- Foot of a floor-standing grinding robot; holds its swivel reducer and encloses its cable chain. Datum: swivel axis at floor level, 0° to the back.
- Floor: four M16 threads on a 380 mm square; two 12 mm dowels, 174 mm to the front and 144 to either side. Earth leads: four M6 threads in the foot, 160 mm to front and back, 162 to either side.
- Reducer: flange seat 188 mm up, twelve M8 on a 174 circle; spigot 160, 26 deep, 3 mm O-ring. Grease points: 60°, 161 up; 120°, 248 up.
- Turret: underside at 293 mm, on a face seal 403 outside, 5 high.
- Chain trough: radius 104 to 166, height 31 to 240; three M6 screws at radius 177, at 60°, 180° and 300°.
- Connector box at 0°: gasket plane 212 mm out, opening 150 wide, 40 to 200 high; three M5 screws into each side of a neck 184 wide, 199 out, at 49, 143 and 237 high.
- Closing plate under the pedestal: 204 mm across, seated 8 mm up, six M4 screws on a 188 circle.
- Zero-mark plate at 0°: 20 x 12 mm, on a face 228 out, its middle 284 high, two M3 screws 12 apart.
- Swivel stop: a 30 mm sleeve at radius 180.5, 228 to 253 high, starts at 180° and must be met after about 170° either way, with 27 kN.
- Tilting moment 2.1 kN m.
- Grit and spray. 300 a year.

The part needs a stiff post for the reducer inside a closed drum, with a stop that takes a blow. A cored sand casting in ductile iron gives all of it in one piece, and ductile iron stands the 27 kN better than grey.

The pedestal is 196 mm outside and 178 inside. Its section modulus is 236,000 mm³, so 2.1 kN m makes 9 MPa. A conical haunch spreads that moment into the floor. The reducer's bore goes 32 mm deep, 6 more than the spigot, and leaves a 10 mm roof over the hollow. The bore's mouth opens at 30° so that the O-ring enters uncut.

The drum wall is about 7.5 mm thick with 1° of draft. A lug at 0° widens from 32 mm at its tip to 39 at the wall and meets the sleeve. The foot is 440 mm square and relieved by a cross 3 mm deep, so it stands on four corner pads. Two 6 mm holes let condensate out. Plugged M24 holes in the drum give access to the grease points.

The model, in build123d:

```python
"""Base."""

import math
from functools import cache
from typing import NamedTuple
from build123d import *

PITCH = {3: 0.5, 4: 0.7, 5: 0.8, 6: 1, 8: 1.25, 10: 1.5, 12: 1.75, 16: 2}
TAP_DRILL = {3: 2.5, 4: 3.3, 5: 4.2, 6: 5, 8: 6.8, 10: 8.5, 12: 10.2, 16: 14}
DRAFT, STEEP_DRAFT, LEAD = 1.5, 1, 0.5  # the steep draft is on the tall iron walls
RING_LEAD, RING_LEAD_ANGLE = 0.4, 30  # a bore that an O-ring enters opens by this share of the cord, at this angle
PLUG_M = 10
PLUG_PITCH = 1


class Cycloid(NamedTuple):
    od: float
    pcd: float
    screw: int
    spigot: float
    carrier: float
    flange: float
    seat: float  # the flange's two faces, from the carrier's face
    length: float
    bolt_pcd: float
    bolt: int
    planet: int
    pins: int


RV80 = Cycloid(189, 174, 8, 160, 142, 24, 48, 74, 112, 10, 54, 40)
CASE_SCREWS = 12
ORING_CORD = 3
CARRIER_AT = 64
PORT_AT = 50
FOOT, FOOT_T, FOOT_R, RELIEF, RELIEF_W, ANCHOR = 440, 20, 18, 3, 98, 190
DRUM_R, DRUM_IN, DRUM_TOP, DRUM_FLOOR = 209.5, 197, 291, 12
PEDESTAL_R, PEDESTAL_IN, PEDESTAL_ROOF, CLOSER_D, CLOSER_SINK = 98, 89, 146, 204, 8
HAUNCH, WEEP_D, WEEP_R = (142, 32), 6, 184  # the haunch carries the tilting moment from pedestal to floor
NECK_X, NECK_W, NECK_TOP, WINDOW_W, WINDOW_Z = 208, 184, 259, 150, (40, 200)
NECK_SEAT, NECK_SEAT_TOP = 212, 247  # the milled seat of the box's gasket stands clear of the drum and its fillet
NECK_SHOE = (4, 33)
BOX_SCREW_X = 199
BOX_SCREW_Z = (49, 143, 237)
LUG_X, LUG_W = 228, 40
STOP_LUG = [(168, 16), (DRUM_R, 21)]
STOP_LUG_Z = (215, 247)
DRUM_SEAL, DRAIN_ANGLE, FILL_ANGLE, ACCESS = (403, 3), 60, 120, (24, 1.5, 12)  # rebate of the dust seal; J1's grease ports, the drain midway between two case screws, and the plugs in front of them
TROUGH_Z = (31, 240)
TROUGH_EARS = (177, 22, (60, 180, 300))
EARTH, DOWEL = (160, 162), (174, 144)
J1_MOTOR_Z = 300
ZERO_PLATE = (20, 12)
ZERO_PITCH = 12
X, Y, Z = Vector(1, 0, 0), Vector(0, 1, 0), Vector(0, 0, 1)
CUT = Mode.SUBTRACT


def polar(r, angle):
    return r * math.cos(math.radians(angle)), r * math.sin(math.radians(angle))


def slope(angle):
    return math.tan(math.radians(angle))


def facing(origin, out, x=None):
    """A plane at origin that looks along out."""
    return Plane(origin, x_dir=x or (Y if abs(Vector(out).X) > 0.9 else X), z_dir=out)


def around(plane, d, angles, z=0):
    """Points on a circle; angles is a list, or a count of even steps that start at half a step."""
    angles = [(k + 0.5) * 360 / angles for k in range(angles)] if isinstance(angles, int) else angles
    return [plane.from_local_coords((*polar(d / 2, a), z)) for a in angles]


def corners(plane, u, v, z=0):
    return [plane.from_local_coords((i * u, j * v, z)) for i, j in ((1, 1), (-1, 1), (-1, -1), (1, -1))]


def spun(profile, plane=Plane.XY):
    """The solid of a closed profile of (diameter, z) about the plane's axis."""
    return plane.location * Solid.revolve(Face(Wire.make_polygon([(d / 2, 0, z) for d, z in profile])), 360, Axis.Z)


def turned(profile, plane=Plane.XY, mode=Mode.ADD):
    add(spun(profile, plane), mode=mode)


def rod(d, z0, z1, plane=Plane.XY, mode=Mode.ADD):
    add(Solid.make_cylinder(d / 2, abs(z1 - z0), plane.offset(min(z0, z1))), mode=mode)


def block(x, y, z, mode=Mode.ADD):
    add(Solid.make_box(*(abs(b - a) for a, b in (x, y, z)), Plane((min(x), min(y), min(z)))), mode=mode)


def both(width):
    return -width / 2, width / 2


def seat(d, depth, plane, z=0, cord=0):
    """A bore into the face at z of a plane that looks out of the work, with its lead-in, which is longer for an O-ring of that cord."""
    wide, deep = (RING_LEAD * cord, RING_LEAD * cord / slope(RING_LEAD_ANGLE)) if cord else (LEAD, LEAD)
    turned([(0, z + 1), (d + 2 * wide, z + 1), (d + 2 * wide, z), (d, z - deep), (d, z - depth), (0, z - depth)], plane, CUT)


def rounded(points, r, plane=Plane.XY):
    with BuildSketch(plane) as sketch:
        Polygon(*points, align=None)
        fillet(sketch.vertices(), r)
    return sketch.sketch


class Holes(NamedTuple):
    """A group of like holes. They start at points and run against out."""
    points: list
    out: Vector
    d: float
    depth: float
    pitch: float = 0
    through: bool = False
    head: tuple = ()  # counterbore: diameter, depth; a depth of 0 makes a countersink

    @property
    def drill(self):
        return self.d if not self.pitch else TAP_DRILL[self.d] if self.pitch == PITCH.get(self.d) else self.d - self.pitch

    @property
    def drilled(self):
        return self.depth + (0 if self.through else 3 * self.pitch)

    def at(self, lift=0):
        return [facing(Vector(p) + self.out * lift, self.out).location for p in self.points]

    def threads(self):
        return [{"male": False, "d": self.d, "pitch": self.pitch, "from": list(p), "to": list(Vector(p) - self.out * self.depth)} for p in self.points]


def tapped(points, out, m, depth, through=False, pitch=None):
    return Holes(points, out, m, depth, pitch or PITCH[m], through)


def drill(*groups):
    """Cuts groups of holes; a blind one ends in the point of a 140 degree drill."""
    for h in groups:
        top = [(0, 0), (h.d, 0)] if not h.head else [(0, 0), (h.head[0], 0), (h.head[0], -h.head[1]), (h.d, -h.head[1])] if h.head[1] else [(0, 0), (h.head[0], 0), (h.d, (h.d - h.head[0]) / 2)]
        end = [(0, -h.depth)] if h.through else [(h.drill, -h.depth), (h.drill, -h.drilled)] * bool(h.pitch) + [(0, -h.drilled - h.drill / 2 * slope(20))]
        cutter = spun([*top, (h.d, -h.depth), *end])
        add([at * cutter for at in h.at()], mode=CUT)


PEDESTAL_TOP = J1_MOTOR_Z - CARRIER_AT - RV80.seat


def grease_port(point, out, length, name="", d=8):
    port = {name + "port": tapped([point], out, PLUG_M, 11, pitch=PLUG_PITCH)}
    return port | {name + "passage": Holes([Vector(point) - out * 12], out, d, length - 12)} if length > 14 else port


def radial(angle):
    return Vector(*polar(1, angle), 0)


BOX_SIDES = {way: [Vector(BOX_SCREW_X, way * NECK_W / 2, z) for z in BOX_SCREW_Z] for way in (1, -1)}
BASE_MARK = facing((LUG_X, 0, DRUM_TOP - 1 - ZERO_PLATE[1] / 2), X, Y)
GREASE_FLOOR = PEDESTAL_TOP - (RV80.length - RV80.seat) - 6
DRAIN_Z, FILL_Z = GREASE_FLOOR + 5, J1_MOTOR_Z - PORT_AT - 2


def drum_radius(z):
    return DRUM_R - (z - FOOT_T) * slope(STEEP_DRAFT)


def zero_holes(plane):
    return tapped([plane.from_local_coords((u, 0, 0)) for u in both(ZERO_PITCH)], plane.z_dir, 3, 6.5)


BASE_HOLES = {
    "anchor": Holes(corners(Plane.XY, ANCHOR, ANCHOR, FOOT_T), Z, 18, FOOT_T, 0, True, (34, 1)),
    "earth": tapped(corners(Plane.XY, *EARTH, FOOT_T), Z, 6, FOOT_T - CLOSER_SINK, True),
    "dowel": Holes([Vector(-DOWEL[0], y, FOOT_T) for y in both(2 * DOWEL[1])], Z, 12, FOOT_T, 0, True),
    "case": tapped(around(Plane.XY, RV80.pcd, CASE_SCREWS, PEDESTAL_TOP), Z, RV80.screw, 20),
    "closer": tapped(around(Plane.XY, CLOSER_D - 16, 6, CLOSER_SINK), -Z, 4, 9),
    **grease_port(radial(DRAIN_ANGLE) * (PEDESTAL_R + 4) + Z * DRAIN_Z, radial(DRAIN_ANGLE), PEDESTAL_R + 6 - RV80.spigot / 2),
    # With J1 at zero, the grease gun and the drain pipe go straight in through these two holes
    **{name: tapped([radial(a) * drum_radius(z - ACCESS[0] / 2) + Z * z], radial(a), ACCESS[0], 9, True, ACCESS[1]) for name, a, z in (("drain", DRAIN_ANGLE, DRAIN_Z), ("fill", FILL_ANGLE, FILL_Z))},
    "trough": tapped(around(Plane.XY, 2 * TROUGH_EARS[0], TROUGH_EARS[2], TROUGH_Z[0]), Z, 6, 11),
    "weep": Holes([Vector(0, y, DRUM_FLOOR) for y in both(2 * WEEP_R)], Z, WEEP_D, DRUM_FLOOR - RELIEF, 0, True),  # lets condensate out under the foot
    "box far": tapped(BOX_SIDES[1], Y, 5, 9),
    "box near": tapped(BOX_SIDES[-1], -Y, 5, 9),
    "mark": zero_holes(BASE_MARK)}


@cache
def base_outside():
    """Foot and drum."""
    with BuildPart() as part:
        with BuildSketch() as foot:
            RectangleRounded(FOOT, FOOT, FOOT_R)
        extrude(amount=FOOT_T, taper=DRAFT)
        turned([(0, FOOT_T), (2 * DRUM_R, FOOT_T), (2 * drum_radius(DRUM_TOP), DRUM_TOP), (0, DRUM_TOP)])
        fillet(part.edges().filter_by(GeomType.CIRCLE).filter_by(lambda e: abs(e.radius - DRUM_R) < 0.01), 2)
        for x, y in ((2 * FOOT, RELIEF_W), (RELIEF_W, 2 * FOOT)):
            block(both(x), both(y), (0, RELIEF), CUT)
        for p in corners(Plane.XY, *EARTH):
            turned([(0, 0), (26, 0), (22, CLOSER_SINK), (0, CLOSER_SINK)], Plane(p), CUT)
    return part.part


@cache
def base_neck(stock=0):
    """The neck that carries the connector box, with the seat of its gasket, and the lug of the zero mark."""
    with BuildPart() as part:
        block((DRUM_IN - 40, NECK_X), both(NECK_W), (FOOT_T - 1, NECK_TOP))
        block((DRUM_IN - 40, NECK_X), both(NECK_W + 2 * NECK_SHOE[0]), (FOOT_T - 1, NECK_SHOE[1]))
        block((NECK_X, NECK_SEAT + stock), both(NECK_W), (FOOT_T - 1, NECK_SEAT_TOP))
        block((DRUM_IN, LUG_X), both(LUG_W - 8), (DRUM_TOP - 20, DRUM_TOP + stock))
        block((DRUM_IN, LUG_X - 8), both(8), (NECK_TOP - 8, DRUM_TOP - 20))
    return part.part


@cache
def base_well(top=DRUM_TOP + 1, stock=0):
    """The well between drum and pedestal in which the energy chain rolls, with the bosses of its trough and the stop lug of J1."""
    with BuildPart() as part:
        turned([(2 * PEDESTAL_R, HAUNCH[1]), (2 * HAUNCH[0], DRUM_FLOOR), (2 * (DRUM_IN + DRUM_TOP * slope(STEEP_DRAFT)), DRUM_FLOOR), (2 * DRUM_IN, top), (0, top), (0, PEDESTAL_TOP + stock), (2 * PEDESTAL_R, PEDESTAL_TOP + stock)])
        fillet(part.edges().filter_by(GeomType.CIRCLE).filter_by_position(Axis.Z, 0, HAUNCH[1] + 1), 6)
        rod(22, -8, 0, facing(BASE_HOLES["port"].points[0], radial(DRAIN_ANGLE), Z), CUT)
        for p in BASE_HOLES["trough"].points:
            rod(TROUGH_EARS[1] - 2, DRUM_FLOOR - p.Z, stock, Plane(p), CUT)
        extrude(rounded([*STOP_LUG, *((x, -y) for x, y in STOP_LUG[::-1])], 3, Plane.XY.offset(STOP_LUG_Z[0])), amount=STOP_LUG_Z[1] - STOP_LUG_Z[0], dir=Z, mode=CUT)
        with BuildSketch(Plane.YZ.offset(DRUM_IN - 45)):
            with Locations((0, sum(WINDOW_Z) / 2)):
                RectangleRounded(WINDOW_W, WINDOW_Z[1] - WINDOW_Z[0], 12)
        extrude(amount=NECK_SEAT + stock + 1 - (DRUM_IN - 45))
    return part.part


@cache
def base_hollow(bottom=-1):
    """The hollow under the pedestal."""
    with BuildPart() as part:
        rod(2 * PEDESTAL_IN, bottom, PEDESTAL_ROOF)
        fillet(part.edges().sort_by(Axis.Z)[-1], 8)
    return part.part


@cache
def make_base():
    with BuildPart() as part:
        add(base_outside())
        add(base_neck())
        add([base_well(), base_hollow()], mode=CUT)
        seat(RV80.spigot, PEDESTAL_TOP - GREASE_FLOOR, Plane.XY, PEDESTAL_TOP, ORING_CORD)
        rod(DRUM_SEAL[0], DRUM_TOP - DRUM_SEAL[1], DRUM_TOP + 1, mode=CUT)
        rod(CLOSER_D + 2, 0, CLOSER_SINK, mode=CUT)
        drill(*BASE_HOLES.values())
    return part.part


result = make_base()
```
